The hollow shaft of a robot joint's motor drives the gear at up to 2,400 rpm with 2.6 N m at peak, and carries brake and encoder. Heights are from its front end.

1. Gear's input: centred on Ø40 over the first 2 mm, with six M3 screws on Ø33.5 that reach 4.3 mm in.
2. Lip seal: Ø27 × 4, pressed into the front end.
3. Bearings: 40 × 52 × 7 from 5.3, and 30 × 42 × 7 from 32.1. The rear one takes thrust both ways, with a 0.5 mm snap ring.
4. Rotor: 51 mm bore, from 14 to 30.6, glued.
5. Brake disc: Ø28 bore with two flats 25 apart, near 44. Its coil surrounds the shaft.
6. Magnetic encoder ring: M24 × 0.5, from 49.3 to 53.3.
7. A tube lies inside, Ø19 at the seal and Ø18 behind it, and turns with the joint's output, at 20 rpm at most.

The shaft runs 40 °C warmer than the shop. 1,200 a year.

Order of assembly gives the profile. The widest place is a Ø53 collar that stops the rotor. From there the shaft steps down both ways: to Ø40 in front, and to Ø51, Ø30, Ø28 and Ø24 behind. Each part slides on from its own end.

It is turned from 303 stainless, with the bearing seats ground and the brake's flats milled. 303 cuts freely, needs no coating on close fits, and hardly leads the brake's field to the encoder. It grows more than bearing steel when warm, about 30 × 5e-6 × 40 = 0.006 mm at the rear seat, so the seats are only 0.01 mm over size.

The shoulders at the bearings are Ø43.6 and Ø33.6, low enough to touch the inner rings only. A groove 0.3 mm deep takes the snap ring, which locks the rear bearing for thrust. The bore of 20.5 mm leaves 0.75 mm round the tube's Ø19 and 1.25 mm round its Ø18.

The model, in build123d:

```python
"""Large motor shaft. Its front end lies at z = 49.7, and z rises toward the encoder."""

import math
from collections import namedtuple
from build123d import *

Thread = namedtuple("Thread", "pitch head key clear counterbore")
METRIC = {2: Thread(0.4, 3.8, 1.5, 2.2, 4.2), 2.5: Thread(0.45, 4.5, 2, 2.7, 5), 3: Thread(0.5, 5.5, 2.5, 3.2, 5.8),
          4: Thread(0.7, 7, 3, 4.3, 7.3), 5: Thread(0.8, 8.5, 4, 5.3, 9), 6: Thread(1, 10, 5, 6.6, 11),
          8: Thread(1.25, 13, 6, 9, 14), 10: Thread(1.5, 16, 8, 11, 17)}
Bolts = namedtuple("Bolts", "count m length circle start", defaults=(0, 0))
LEAD = 0.4  # lead-in on bores, spigots and shaft ends
SLIP = 0.03
WIDE_SLIP = 0.12
PRESS = 0.02
GAP = 1  # between the end face of a drive's housing and its output flange
SHIM = 0.2
WASHER_ROOM = 1
RELIEF = 0.5
ROTOR_OVERHANG = 0.8
SHIELD_LIP = 1
SNAP_T = 0.5
SNAP_DEPTH = 0.3
CODE_LIP = 0.6
NONIUS_GAP = 0.4
CODE_SHIM = 0.4
STANDOFF = 5
READER_T = 1
READER_GAP = 0.5
Ring = namedtuple("Ring", "bore od width")
Lip = namedtuple("Lip", "d height t")
Pin = namedtuple("Pin", "d length radius angle", defaults=(0, 0))
Phase = namedtuple("Phase", "angle r low y high")  # a motor wire: its angle in the notch, r and z of its first bend, y and z of its second
Socket = namedtuple("Socket", "ways pitch x y angle under", defaults=(False,))


def polar(radius, angle):
    return radius * math.cos(math.radians(angle)), radius * math.sin(math.radians(angle))


def board_sockets(bus_ways, bus_x, bus_y, motor_ways, motor_x, side, angle):
    """The bus sockets face each other under the cap's opening; the drive's own leads plug in below the board, each into another housing."""
    return dict(link=Socket(bus_ways, 2, bus_x, -bus_y, 90), tube=Socket(bus_ways, 2, bus_x, bus_y, -90), motor=Socket(motor_ways, 2, motor_x, 0, 0, True),
                brake=Socket(2, 1.5, *polar(side, angle), angle, True), thermistor=Socket(3, 1.5, *polar(side, -angle), -angle, True))


class Drive:
    """The sizes of one joint size, and the heights at which they stack up."""

    def __init__(self, **sizes):
        vars(self).update(sizes)
        self.flange_face = -GAP - self.flange_t
        self.joint_z = (self.flange_face - GAP) / 2 + 0.2
        self.root = self.lip.d / 2 - self.lip.height
        self.bearing_top = self.bearing_z + self.bearing.width
        self.hub_z = self.bearing_z + self.flange_pilot
        self.mounting_z = self.mounting.m + 0.5
        self.parting_z = self.bearing_top - self.gear_spigot[1]
        self.cup_z = self.bearing_top + self.hub_shoulder
        self.spline_top = self.cup_z + self.cup_l
        self.spline_z = self.spline_top - self.spline_w
        self.shaft_z = self.spline_top - self.wave_pilot - 0.3
        self.washer_z = self.spline_top + self.front_lip
        self.front_z = self.washer_z + WASHER_ROOM
        self.front_top = self.front_z + self.front.width
        self.wall_top = self.spline_top + self.case_wall
        self.stack_z = self.wall_top + 1 + self.winding
        self.rotor_z, self.rotor_top = self.stack_z - ROTOR_OVERHANG, self.stack_z + self.stack + ROTOR_OVERHANG
        self.winding_top = self.stack_z + self.stack + self.winding
        self.shield_z = self.winding_top + 1
        self.boss_z = self.rotor_top + RELIEF
        self.rear_z = self.boss_z + SHIELD_LIP
        self.rear_top = self.rear_z + self.rear.width
        self.retainer_z = self.rear_top + SHIM
        self.brake_z = self.retainer_z + self.retainer_t
        self.shield_t = self.brake_z - self.shield_z
        self.brake_top = self.brake_z + self.brake_l
        self.board_z = self.brake_top + STANDOFF
        self.code_top, self.nonius_top = self.board_z - READER_T - READER_GAP, self.board_z - READER_T - NONIUS_GAP
        self.tube_top = self.nonius_top - CODE_LIP - CODE_SHIM
        self.code_z, self.shaft_top = self.brake_top - 5, self.brake_top - 1
        self.case_top = self.brake_z + 1 if self.shield_radial else self.shield_z + 1.5


LARGE = Drive(  # J1 to J3
    name="Large", joints=(0, 1, 2), skin_d=114, wall=4.5, mouth_d=108, mouth_depth=22, throat_d=92, collar=14,
    lip=Lip(92, 2, 2.2), flange_t=9, flange_pilot=3, opening_d=70, coupling=Bolts(2, 4, 16, 102), coupling_seat=7, dowel=Pin(5, 10, 39.5), dowel_seat=7,
    mounting=Bolts(12, 4, 25, 100, 15), closing=Bolts(4, 3, 16, 100), mounting_pin=Pin(3, 8, 50, 30), output=Bolts(8, 6, 20, 40, 22.5), output_sunk=6.5,
    bearing=Ring(50, 80, 13), bearing_z=4, rollers=(64.3, 4.9), seal=Ring(60, 72, 3.5), hub_shoulder=3.2,
    gear=25, ratio=120, cup_d=63, cup_l=31.8, cup_wall=0.8, boss=Ring(20, 40, 5.3), clamp_t=2, cup_bolts=Bolts(8, 6, 16, 30),
    spline_d=85, spline_w=10, spline_bolts=Bolts(16, 4, 35, 75), spline_pin=Pin(4, 20), pin_seat=3.5, spline_grip=5.5, wave_pilot=2, wave_bolts=Bolts(6, 3, 12, 33.5),
    gear_case_d=91, gear_spigot=(87, 4), case_d=91, case_spigot=4, case_wall=6, cord=1.5,
    stator_d=85, stack=15, winding=5.5, stator_bore=63, stator_rim=2.2, rotor_bore=51, wire=2, torque=1.6, amps=9.2,
    phases=(Phase(-3, 41, 96, -8, 97), Phase(0, 42, 94, -8, 95), Phase(3, 40, 96, 0, 100)),
    bearings=(6808, 6806), front=Ring(40, 52, 7), front_lip=2, washer=(0.4, 6, 55), rear=Ring(30, 42, 7), shaft_bore=20.5, brake_seat=(28, 25), code_seat=24,
    shield_d=86, shield_boss=62, shield_radial=True, shield_bolts=Bolts(4, 2.5, 8, 91, 45), notch=9, retainer_d=60, retainer_t=2, retainer_bolts=Bolts(3, 2.5, 8, 49),
    brake_d=60, brake_l=13, brake_disc=3, holding=1.8, coil=7, brake_bolts=Bolts(3, 3, 20, 54, 60), standoffs=(34, -34, 108, -108), stud=6, board_screw=5,
    tube=Ring(16, 19, 0), tube_thread=18, tube_press=0.03, tube_seal=Ring(19, 27, 4), codes=(17, 21.5),
    board=[(-23, 13), (-10.5, 28.5), (-5, 30), (24.5, 30), (42.5, 15)], reader=("iC-MU150", 32, 19), reader_r=13.5, sockets=board_sockets(10, 8, 20.5, 10, 36, 38, 40), bridge=True,
    loop=22, band="#e3e4e3 rubber", cap_screw=(3, 8), boss_d=9.4, lug=6, rated=134, peak=217, speed=120,
    grams=dict(rollers=(157, 113), gear=(210, 84, 126), motor=(189, 180, 120), front=(17, 15), rear=(13, 11), brake=(190, 18), codes=(12, 10), seal=6, tube_seal=3, standoff=1.2, washer=0.9))
OVER = Rot(180, 0, 0)


def angles(bolts):
    return [bolts.start + k * 360 / bolts.count for k in range(bolts.count)]


def behind(bolts, z):
    """A bolt circle on a face that looks toward +z."""
    return [Pos(*polar(bolts.circle / 2, a), z) for a in angles(bolts)]


def before(bolts, z):
    """A bolt circle on a face that looks toward -z."""
    return [place * OVER for place in behind(bolts, z)]


Holes = namedtuple("Holes", "places d depth through m pitch thread counterbore sunk cone reamed", defaults=(False, 0, 0, 0, 0, 0, 0, False))


def tapped(places, m, grip, through=False, pitch=0):
    """Tapped through a wall of that thickness, or blind for a screw that grips so far."""
    pitch = pitch or METRIC[m].pitch
    thread = grip if through else round(grip + 1.6 * pitch, 1)
    return Holes(places, round(m - pitch, 2), grip if through else round(thread + 2 * pitch + 0.3, 1), through, m, pitch, thread)


def drill(*sets):
    """Cuts sets of holes into the part that is being built."""
    for h in sets:
        floor = h.depth + 0.8 * h.through
        steps = [(h.d / 2, floor)]
        if h.m:
            steps = [(h.m / 2, floor)] if h.through else [(h.m / 2, h.thread), (h.d / 2, h.thread), *steps]
        if h.counterbore:
            steps = [(h.counterbore / 2, h.sunk), (steps[0][0], h.sunk), *steps]
        if h.cone:
            steps = [(h.cone / 2, 0), (h.d / 2, (h.cone - h.d) / 2), *steps]
        tool = lathed([(0, 0.3), (steps[0][0], 0.3), *[(r, -z) for r, z in steps], (0, -floor)])
        with Locations(*h.places):
            add(tool, mode=Mode.SUBTRACT)


def broken(outline):
    """An outline of corners (r, z) or (r, z, chamfer), with its chamfers cut."""
    points = []
    for last, corner, following in zip([outline[-1], *outline], outline, [*outline[1:], outline[0]]):
        here = Vector(*corner[:2])
        ends = [here + (Vector(*p[:2]) - here).normalized() * corner[2] for p in (last, following)] if len(corner) > 2 else [here]
        points += [(round(p.X, 4), round(p.Y, 4)) for p in ends]
    return [p for p, q in zip(points, [*points[1:], points[0]]) if p != q]


def half_section(outline):
    return Face(Wire.make_polygon([(r, 0, z) for r, z in broken(outline)]))


def lathed(outline):
    return Solid.revolve(half_section(outline), 360, Axis.Z)


def slip(d):
    """The radius of a pilot for a bore of this diameter."""
    return (d - (WIDE_SLIP if d > 95 else SLIP)) / 2


def shoulders(bearing):
    """The radii of the shoulders that touch a ball bearing's inner ring only, and its outer ring only."""
    ring = round(0.15 * (bearing.od - bearing.bore), 1)
    return bearing.bore / 2 + ring, bearing.od / 2 - ring


def shaft_outline(s):
    bore, front, rear, code = s.shaft_bore / 2, (s.front.bore + PRESS / 2) / 2, (s.rear.bore + PRESS / 2) / 2, s.code_seat / 2
    collar, rotor, brake, first, second = s.rotor_bore / 2 + 1, slip(s.rotor_bore), s.brake_seat[0] / 2, shoulders(s.front)[0], shoulders(s.rear)[0]
    seal, floor, groove, end = s.tube_seal.od / 2, s.shaft_z + s.tube_seal.width, s.rear.bore / 2 - SNAP_DEPTH, s.brake_z - 0.2
    return [(bore, floor), (seal, floor), (seal, s.shaft_z, 0.3), (front, s.shaft_z, LEAD), (front, s.front_top), (first, s.front_top), (first, s.front_top + 0.3), (collar, s.front_top + 0.3), (collar, s.rotor_z),
            (rotor, s.rotor_z), (rotor, s.rotor_top, LEAD), (second, s.rotor_top), (second, s.rear_z), (rear, s.rear_z), (rear, s.rear_top), (groove, s.rear_top),
            (groove, s.rear_top + SNAP_T), (rear, s.rear_top + SNAP_T), (rear, end, 0.2), (brake, end), (brake, s.code_z, 0.3), (code, s.code_z), (code, s.shaft_top, 0.3), (bore, s.shaft_top)]


def shaft_holes(s):
    return dict(wave=tapped(before(s.wave_bolts, s.shaft_z), s.wave_bolts.m, s.wave_bolts.length - s.shaft_z + s.spline_z))


s = LARGE

round_d, flats = s.brake_seat
with BuildPart() as shaft:
    revolve(half_section(shaft_outline(s)), Axis.Z)
    with Locations((0, 0, s.brake_z)):  # two flats drive the brake's disc
        with PolarLocations(flats / 2, 2):
            Box(round_d - flats, round_d, s.code_z - s.brake_z, align=(Align.MIN, Align.CENTER, Align.MIN), mode=Mode.SUBTRACT)
    drill(*shaft_holes(s).values())

result = shaft.part
```
